- Softens the end of the upward stroke on a spring balancer, where the rope's end fitting would otherwise hit the housing.
- Datum: the lower face of the housing's rope guide; heights run downward.
- Guide: an open slot about 12 mm wide where the rope stands at the top of its travel, with walls 3 thick. The rope's centre is 3.5 from one wall and 8.5 from the other. The part must not be drawn into it.
- Rope: 4 mm, running through the middle. At rope changes the part is slid over the rope's swaged stop, 8 across.
- Below: a loose metal collar, 27 across with an 8.5 hole, pushes it up.
- Load: up to 152 N when the rope is drawn up with no tool on it, and a blow if an empty rope is let go.
- Headroom above the bench is short.
- Oil mist, dust, 5 to 40 °C. 20,000 a year.

Oil mist rules out natural rubber, so this is NBR, compression moulded in one piece.

The outside is 35 across. That reaches at least 9 beyond the slot on each side, so the buffer rests on both walls of the guide and cannot be pulled in. The top 12 mm are solid round the bore, because this end bridges the slot.

The bore there is 8.5, so the 8 mm stop slides through and the buffer moves over to a new rope. Below, the bore widens to 14 at the lower end. The rubber is pressed hardest where it lies on the guide's walls, with about 152 N / 150 mm² = 1 MPa. Whether that marks it over time has to be tested.

The bore opens toward the lower end without an undercut, and a plain core can leave it. The outer edges are rounded by 3.

It is 36 long, which is all headroom lost. How well that length takes the blow of an empty rope has to be tested.

CAD program (FreeCAD, mm):

```python
"""Buffer."""

import math

import FreeCAD as App
import Part
from FreeCAD import Vector

STOP_D = 8
BUFFER_D = 35
BUFFER_L = 36
ROPE_HOLE = STOP_D + 0.5  # buffer and collar slide over the rope's stop
FERRULE_ROOM = 14
BUFFER_WEB = 12


def rounded(corners):
    """A polygon in the XZ plane from (x, z) or (x, z, corner radius)."""
    points = [Vector(c[0], 0, c[1]) for c in corners]
    bends = []  # start, middle and end of the outline's turn at each corner
    for i, c in enumerate(corners):
        p = points[i]
        if len(c) == 2:
            bends.append((p, p, p))
            continue
        r = c[2]
        to_last = (points[i - 1] - p).normalize()
        to_next = (points[(i + 1) % len(points)] - p).normalize()
        half = to_last.getAngle(to_next) / 2
        inward = (to_last + to_next).normalize()
        bends.append((p + to_last * (r / math.tan(half)),
                      p + inward * (r / math.sin(half) - r),
                      p + to_next * (r / math.tan(half))))
    edges = []
    for i, (start, middle, end) in enumerate(bends):
        edges.append(Part.LineSegment(bends[i - 1][2], start).toShape())
        if len(corners[i]) == 3:
            edges.append(Part.Arc(start, middle, end).toShape())
    return Part.Face(Part.Wire(edges))


corners = [(ROPE_HOLE / 2, 0), (BUFFER_D / 2, 0, 3), (BUFFER_D / 2, -BUFFER_L, 3), (FERRULE_ROOM / 2, -BUFFER_L),
           (FERRULE_ROOM / 2 - 0.5, -BUFFER_WEB, 2), (ROPE_HOLE / 2, -BUFFER_WEB)]

body = rounded(corners).revolve(Vector(0, 0, 0), Vector(0, 0, 1), 360)

result = body
Part.show(result)
```
